- Passes a motor's motion on to a lead screw in line with it, and gears it down on the way.
- Axial zero: the inner face of the plate on the screw's side. The second plate's inner face is at 5.8 mm. Both are brass, 1 mm thick, with 1.0 mm holes for this shaft.
- Motor and screw share an axis 3.7 mm away.
- Screw's wheel: 28 teeth, profile shift −0.5, tip 5.82 mm, teeth from 0.4 to 2.4 mm.
- Motor's pinion: 11 teeth, shift +0.4, tip 2.76 mm, from 3.0 to 5.6 mm.
- Both gears have module 0.2 and 20° pressure angle.
- The case wall is 2.95 mm from this shaft's axis.
- Up to 4.8 mN·m when the motor stalls, and about 7,800 rpm without load, reversing, for a million turns in grease.
- 60,000 a year.

Both meshes have 3.7 mm centres, so each pair has 37 teeth: a 9-tooth pinion for the screw's wheel and a 26-tooth wheel for the motor. Their shifts of +0.5 and −0.4 balance those of their mates.

The pinion's root is only 1.5 mm across, too thin to bore for a separate shaft. Pinion, wheel and pivots are therefore one piece, moulded in 42CrMo4 powder and sintered. Both pivots are then ground in one holding, so they share one axis.

- Pivots are 0.97 mm in diameter and 0.9 mm long, 0.03 mm clear in their holes.
- The body is 5.6 mm long, with 0.1 mm of play at each end.
- Pinion teeth are 2.7 mm long and the wheel 2 mm. The wheel starts 0.8 mm past the screw's wheel, since the two overlap seen from the end.
- The wheel's tip diameter of 5.44 mm clears the case.

CAD program (build123d, mm):

```python
"""Lay pinion. The layshaft in one piece: two pivots, the pinion and its wheel. Z runs toward the motor from the body's shoulder, which lies 0.1 mm past the inner face of the plate on the screw's side."""

import collections
import math
from build123d import *

THREAD_X, THREAD_L = 4.9, 32.5
FLANGE_T = 0.6
BEARING_X = THREAD_X + THREAD_L
CUSHION_LIP = 0.9
SQUEEZE = 0.1
MOTOR_X = 46.6
MODULE, PRESSURE, BACKLASH = 0.2, 20, 0.03  # the backlash comes off the wheels
Gear = collections.namedtuple("Gear", "teeth shift tip backlash")
LAY_WHEEL = Gear(26, -0.4, 5.44, BACKLASH)
LAY_PINION = Gear(9, 0.5, 2.38, 0)
WHEEL_W = 2
FRAME_T = 1
FRAME_HOLE = 1
BAY_X, BAY_END = BEARING_X + FLANGE_T + CUSHION_LIP - SQUEEZE + FRAME_T, MOTOR_X - FRAME_T
LAY_PLAY, LAY_PIVOT_D, LAY_PIVOT_L = 0.1, FRAME_HOLE - 0.03, 0.9
LAY_NECK_D, LAY_NECK_L, LAY_TEETH_L = 1.4, 0.4, 2.7
LAY_L = BAY_END - BAY_X - 2 * LAY_PLAY


def turned(steps, first=0.2, last=0.2):
    """Half the section of a shaft along Z, from steps of (diameter, from, to), with a chamfer on either end."""
    corners = [(d / 2, z) for d, z0, z1 in steps for z in (z0, z1)]
    with BuildSketch(Plane.XZ) as section:
        Polygon((0, corners[0][1]), *corners, (0, corners[-1][1]), align=None)
        for corner, size in ((corners[0], first), (corners[-1], last)):
            if size:
                chamfer(section.vertices().sort_by_distance(corner)[0], size)
    return section.sketch


def teeth(gear):
    """An involute spur gear's outline, with a tooth on +X."""
    alpha, pitch = math.radians(PRESSURE), MODULE * gear.teeth / 2
    base, tip, root = pitch * math.cos(alpha), gear.tip / 2, pitch - MODULE * (1.25 - gear.shift)
    thick = MODULE * (math.pi / 2 + 2 * gear.shift * math.tan(alpha)) - gear.backlash

    def half(r):
        roll = math.acos(min(base / r, 1))
        return thick / (2 * pitch) + math.tan(alpha) - alpha - math.tan(roll) + roll

    def at(r, angle):
        return r * math.cos(angle), r * math.sin(angle)

    radii, foot = [base + (tip - base) * k / 4 for k in range(5)], half(base)
    with BuildSketch() as outline:
        with BuildLine():
            for k in range(gear.teeth):
                middle, following = 2 * math.pi * k / gear.teeth, 2 * math.pi * (k + 1) / gear.teeth
                for side in (-1, 1):
                    Spline(*[at(r, middle + side * half(r)) for r in radii])
                    Line(at(root, middle + side * foot), at(base, middle + side * half(base)))
                ThreePointArc(at(tip, middle - half(tip)), at(tip, middle), at(tip, middle + half(tip)))
                ThreePointArc(at(root, middle + foot), at(root, (middle + following) / 2), at(root, following - foot))
        make_face()
    return outline.sketch


with BuildPart() as shaft:
    revolve(turned([(LAY_PIVOT_D, -LAY_PIVOT_L, 0), (LAY_NECK_D, 0, LAY_L), (LAY_PIVOT_D, LAY_L, LAY_L + LAY_PIVOT_L)], 0.1, 0.1), Axis.Z)
    for gear, start, width in ((LAY_PINION, LAY_NECK_L, LAY_TEETH_L), (LAY_WHEEL, LAY_NECK_L + LAY_TEETH_L, WHEEL_W)):
        with BuildSketch(Plane.XY.offset(start)):
            add(teeth(gear))
        extrude(amount=width)

result = shaft.part
```
